Payload rails under a drone, 12 mm tubes, are held to flat 3 mm plates by this part: four hang the rails from the battery tray, and four hold a camera plate up to the same rails. The rail's axis runs 18 mm from the plate's face. The plate has two 3.4 mm holes, 20 mm apart across the rail. Where the camera plate hangs, the tray lies 18 mm beyond the rail's axis on the far side, so a tool reaches in only from the side. The worst load is about 140 N, away from the plate. The rail must slide lengthwise when released and stay put when tightened. It is used outdoors, and 1,600 are made a year.

One shape has to serve both ways up, so the far side decides the layout. The gripping ears end 16.5 mm beyond the rail's axis, 1.5 mm short of the tray, and their M3 pinch screw lies crosswise, where a key can reach it.

The ring is 18 mm outside with a 12.06 mm bore, which lets the rail slide until the screw closes the 1.5 mm slit. One ear has a clearance hole, the other the thread. An 11 mm neck leads to a foot 28 mm wide and 6 mm thick, tapped for the two M3 screws that come through the plate.

The whole outline is one profile, 8 mm thick, so it is milled from flat bar, reamed, tapped and slit, then anodised. I take 7075 because the short M3 threads and the flexing ring are the most heavily used places, and its higher strength helps both.

CAD program (FreeCAD, mm):

```python
"""Rail clamp."""

import math
import FreeCAD as App
import Part
from FreeCAD import Vector

CLEAR = {3: 3.4, 4: 4.5}
SLIT_W = 1.5
RAIL_D = 12
HANGER_W, HANGER_T, HANGER_H, HANGER_FOOT, HANGER_NECK, HANGER_RING_D, HANGER_SCREW_X = 28, 8, 18, 6, 11, 18, 10
HANGER_EARS, HANGER_PINCH_Z, HANGER_END_Z = (-6.25, 4.25), -13, -16.5  # the pinch screw is turned from the side


def block(x0, x1, z0, z1):
    """A box over the full thickness of the hanger."""
    return Part.makeBox(x1 - x0, HANGER_T, z1 - z0, Vector(x0, -HANGER_T / 2, z0))


def edges_at(shape, corners):
    """The edges along Y that pass through corners (x, z)."""
    return [e for e in shape.Edges
            if abs(e.BoundBox.YLength - HANGER_T) < 0.01
            and any((e.CenterOfMass - Vector(x, 0, z)).Length < 0.01 for x, z in corners)]


def on_ring(x):
    """The height above the centre at which the ring's outside passes x."""
    return math.sqrt((HANGER_RING_D / 2) ** 2 - x ** 2)


foot_z = HANGER_H - HANGER_FOOT
ring = Part.makeCylinder(HANGER_RING_D / 2, HANGER_T, Vector(0, -HANGER_T / 2, 0), Vector(0, 1, 0))
neck = block(-HANGER_NECK / 2, HANGER_NECK / 2, 0, foot_z)
foot = block(-HANGER_W / 2, HANGER_W / 2, foot_z, HANGER_H)
ears = block(HANGER_EARS[0], HANGER_EARS[1], HANGER_END_Z, 0)
clamp = ring.multiFuse([neck, foot, ears]).removeSplitter()

outside_corners = [(x, z) for x in (-HANGER_W / 2, HANGER_W / 2) for z in (foot_z, HANGER_H)]
outside_corners += [(x, HANGER_END_Z) for x in HANGER_EARS]
clamp = clamp.makeFillet(1, edges_at(clamp, outside_corners))

inside_corners = [(x, z) for x in (-HANGER_NECK / 2, HANGER_NECK / 2) for z in (foot_z, on_ring(x))]
inside_corners += [(x, -on_ring(x)) for x in HANGER_EARS]
clamp = clamp.makeFillet(2.1, edges_at(clamp, inside_corners))

clamp = clamp.cut(Part.makeCylinder(RAIL_D / 2 + 0.03, HANGER_T + 2, Vector(0, HANGER_T / 2 + 1, 0), Vector(0, -1, 0)))
clamp = clamp.cut(Part.makeBox(SLIT_W, HANGER_T + 2, HANGER_W + HANGER_RING_D,
                               Vector(-SLIT_W / 2, -HANGER_T / 2 - 1, -HANGER_W - HANGER_RING_D)))

for x in (-HANGER_SCREW_X, HANGER_SCREW_X):
    clamp = clamp.cut(Part.makeCylinder(3 / 2, HANGER_FOOT + 1, Vector(x, 0, HANGER_H), Vector(0, 0, -1)))

pinch = Vector(0, 0, HANGER_PINCH_Z)
clamp = clamp.cut(Part.makeCylinder(CLEAR[3] / 2, HANGER_W, pinch, Vector(1, 0, 0)))
clamp = clamp.cut(Part.makeCylinder(3 / 2, HANGER_W, pinch, Vector(-1, 0, 0)))

result = clamp.removeSplitter()
Part.show(result)
```
